A spraying drone's removable 22 kg tank is lowered by hand between two side beams, and this part on each beam must catch a lug on the tank and keep the tank from shifting. Take as datum the point on the beam's inner face level with the lug's centre, midway up the 60 mm high face. The tank's wall stands 22 mm off that face; the round lug is 31 mm across, rounded 7 mm at its end, and stops 6 mm short of the beam. Pads elsewhere carry the weight, so the lug must not bottom. At 1 g the part takes 108 N fore and aft, or 216 N straight toward the beam. The beam is 2 mm aluminium and may be drilled. Pesticide and water reach everything. Yearly need: 16,000.

The lug comes down from above, so the part is a fork that opens upward. Its slot is 34 mm wide, leaving nearly 2 mm a side round the lug, and flares to 44 mm at the mouth for a tank lowered by eye. The slot's floor lies 19 mm below centre, over 3 mm clear of the lug.

The fork stands 20.5 mm off the beam. That leaves 1.5 mm to the tank's wall, so the rim also steadies the tank sideways. The tops of the prongs slope back by 35 degrees to lead that wall in.

Glass-filled nylon is stiff, and one moulding forms slot and slope at 16,000 a year. The body is hollowed from the tank side to walls of about 2 to 2.6 mm over a 2.3 mm floor. One screw through the floor of each prong, level with the lug, shares the 108 N as 54 N each.

The part in build123d (millimetres):

```python
"""Tank guide. z = 0 lies on the side beam; its rim steadies the tank's waist, its fork takes a lug."""

import math
from build123d import *

DRAFT = 1
GUIDE_H = 20.5
GUIDE_WALL = 2.3
GUIDE_SCREWS = [(-24.5, 0), (24.5, 0)]
GUIDE_PRONG = [(32, -30, 4), (32, 29, 3), (22, 29, 3), (17, 8, 10), (17, -19, 8)]


def outline(corners, z=0, inset=0, plane=Plane.XY):
    """A face on corners (x, y, radius) that run anticlockwise, drawn in all round by inset."""
    arcs = []
    for before, (x, y, r), after in zip(corners[-1:] + corners, corners, corners[1:] + corners):
        a, b = Vector(x - before[0], y - before[1]).normalized(), Vector(after[0] - x, after[1] - y).normalized()
        turn = math.atan2(a.cross(b).Z, a.dot(b))
        corner = Vector(x, y, z) + Vector(-a.Y - b.Y, a.X + b.X) * (inset / (1 + a.dot(b)))
        reach = r and max(r - math.copysign(1, turn) * inset, 0.3) * math.tan(abs(turn) / 2)
        arcs.append((corner - a * reach, a, corner + b * reach))
    edges = []
    for (start, way, end), following in zip(arcs, arcs[1:] + arcs):
        edges += [Edge.make_tangent_arc(start, way, end)] if (end - start).length else []
        edges.append(Edge.make_line(end, following[0]))
    return plane * Face(Wire(edges))


def prism(corners, z0, z1, draft=0, inset=0, mode=Mode.ADD, plane=Plane.XY):
    """Extrudes an outline from z0 to z1, narrowing by its draft."""
    if not draft:
        return extrude(outline(corners, z0, inset, plane), amount=z1 - z0, dir=plane.z_dir, mode=mode)
    return loft([outline(corners, z0, inset, plane), outline(corners, z1, inset + slope(z1 - z0, draft), plane)], ruled=True, mode=mode)


def slope(height, draft=DRAFT):
    return abs(height) * math.tan(math.radians(draft))


def turned(profile):
    """A solid of revolution about Z from corners (r, z)."""
    return Solid.revolve(Face(Wire.make_polygon([(r, 0, z) for r, z in profile])), 360, Axis.Z)


def spin(profile, spots=((0, 0),), mode=Mode.ADD, plane=Plane.XY):
    """Revolves a profile at each spot."""
    add([plane * Pos(*spot) * turned(profile) for spot in spots], mode=mode)


def boss(spots, d, z0, z1, draft=DRAFT, mode=Mode.ADD, plane=Plane.XY):
    """A round boss, or with Mode.SUBTRACT a cored hole: d across at z0, narrowing toward z1."""
    spin([(0, z0), (d / 2, z0), (d / 2 - slope(z1 - z0, draft), z1), (0, z1)], spots, mode, plane)


def core(spots, d, z0, z1, draft=DRAFT / 2, plane=Plane.XY):
    boss(spots, d, z0, z1, draft, Mode.SUBTRACT, plane)


fork = GUIDE_PRONG + [(-x, y, r) for x, y, r in GUIDE_PRONG[::-1]]
with BuildPart() as guide:
    prism(fork, 0, GUIDE_H, DRAFT)
    prism(fork, GUIDE_H, GUIDE_WALL, DRAFT, GUIDE_WALL, Mode.SUBTRACT)
    split(bisect_by=Plane.XY.rotated((-35, 0, 0)).move(Pos(0, 12, GUIDE_H)), keep=Keep.BOTTOM)  # lead-in
    core(GUIDE_SCREWS, 3.9, GUIDE_WALL, 0)

result = guide.part
```
